- This rail ties the two front posts of a wafer saw's stand together and bears the front of the wet cutting chamber.
- Datum: the rail's mid-length and its front face.
- Posts: 40 mm square, with outer faces 476 mm apart. Their tops are 20 mm below the chamber pan's underside.
- An air hose and two cables come down through the pan in two dry conduits of 18 mm bore, at 120 mm left and 79.5 mm right, both 17.5 mm behind the front face. They must pass through the rail without chafing.
- The rubber grommets for them fit a 16 mm hole in 2 mm sheet.
- A latch keeper, 30 mm wide, hangs from the underside at mid-length.
- Load: chamber, shelf and covers, estimated at 23 kg. Take all of it at mid-length.
- One per machine, 150 a year. Splashes may reach it.

Only 20 mm is free between post tops and pan, so a square tube as wide as the posts won't fit. I use flat rectangular tube, 40 x 20 x 2 mm in S235, sawn to 476 mm. It covers both post tops and ends level with their outer faces.

The clear span is 396 mm. The chamber's 226 N at the middle gives 226 × 396/4 = 22,400 N mm, or about 16 MPa. The rail sags by about 0.1 mm.

Each conduit needs two different holes. The upper wall has 22 mm, in line with the conduit's bore. A hole of 18 mm, like the bore, leaves nothing for the error of a welded stand: if the chamber sits 1 mm off, a bare edge stands 1 mm into the way and can chafe hose and cables. 22 mm allows 2 mm each way, and both edges of these holes are broken by 0.3 mm. The lower wall has 16 mm for the grommet, whose groove suits the 2 mm wall. The holes weaken the section, but they lie away from the middle, where the bending is less, and the stress there is about 19 MPa.

The rail is welded to the posts and powder coated with the stand.

The model, in build123d:

```python
"""Pan rail. The origin is the tube's centre, 20 behind the front face; x runs to the right, y to the rear and z up."""

from build123d import *

RIGHT = (1, 0, 0)
REAR = (0, 1, 0)
UP = (0, 0, 1)
DOWN = (0, 0, -1)
CUT = Mode.SUBTRACT
DATUM = Location()
HALF_W = 250
SHEET = 1.5
PANEL_DEPTH = 12
SEAM = (765, 768)  # gap between lower and upper panels
FRAME_X = HALF_W - PANEL_DEPTH
STAND_TUBE = 40
UPPER_WALL = 2
STAND_Y = (PANEL_DEPTH, 800)
STAND_POST_Y = (STAND_Y[0] + STAND_TUBE / 2, STAND_Y[1] - STAND_TUBE / 2)
PAN_RAIL_Z = (748, SEAM[1])
KEYPAD_X = (-62, 221)
CONDUIT_X = (-120, sum(KEYPAD_X) / 2)
CONDUIT_BORE = 18
CONDUIT_PLAY = 2  # each way round the conduit's bore, for the error of the welded stand
EDGE_BREAK = 0.3
CONDUIT_R = 28


def about(middle, size):
    return middle - size / 2, middle + size / 2


NARROW_GROMMET = (12, 16, 19.5, 2)


def seats(out, points, *places):
    return [place * Plane(p, z_dir=out).location for place in places or [DATUM] for p in points]


PLANES = {"X": Plane.YZ, "Y": Plane.XZ, "Z": Plane.XY}  # outlines are drawn in y, z; x, z; x, y
WAYS = {"X": RIGHT, "Y": REAR, "Z": UP}


def rods(points, way, d, length, mode=Mode.ADD):
    with Locations(*seats(way, points)):
        Cylinder(d / 2, length, align=(Align.CENTER, Align.CENTER, Align.MIN), mode=mode)


def outline(plane, corners):
    """A polygon; a corner's third number is its radius or, if negative, its chamfer."""
    with BuildSketch(plane) as sketch:
        Polygon(*[corner[:2] for corner in corners], align=None)
        for u, v, size in (corner for corner in corners if len(corner) > 2 and corner[2]):
            (fillet if size > 0 else chamfer)(sketch.vertices().sort_by_distance((u, v, 0))[0], abs(size))
    return sketch.sketch


def oblong(us, vs, radius=0):
    return [(us[0], vs[0], radius), (us[1], vs[0], radius), (us[1], vs[1], radius), (us[0], vs[1], radius)]


def section_plane(axis, at):
    return PLANES[axis].offset(-at if axis == "Y" else at)


def prism(axis, corners, span, mode=Mode.ADD, draft=0):
    extrude(outline(section_plane(axis, span[0]), corners), span[1] - span[0], dir=WAYS[axis], taper=draft, mode=mode)


def box_tube(axis, length, width, wall, height=None):
    height = height or width
    prism(axis, oblong(about(0, width), about(0, height), wall + 1), about(0, length))
    prism(axis, oblong(about(0, width - 2 * wall), about(0, height - 2 * wall), 1), about(0, length), CUT)


with BuildPart() as part:
    box_tube("X", 2 * FRAME_X, STAND_TUBE, UPPER_WALL, PAN_RAIL_Z[1] - PAN_RAIL_Z[0])
    for way, d in ((UP, CONDUIT_BORE + 2 * CONDUIT_PLAY), (DOWN, NARROW_GROMMET[1])):
        rods([(x, SHEET + CONDUIT_R - STAND_POST_Y[0], 0) for x in CONDUIT_X], way, d, STAND_TUBE / 2, CUT)
    chamfer([edge for edge in part.edges().filter_by(GeomType.CIRCLE) if edge.radius > CONDUIT_BORE / 2], EDGE_BREAK)  # the upper holes, which have no grommets

result = part.part
```
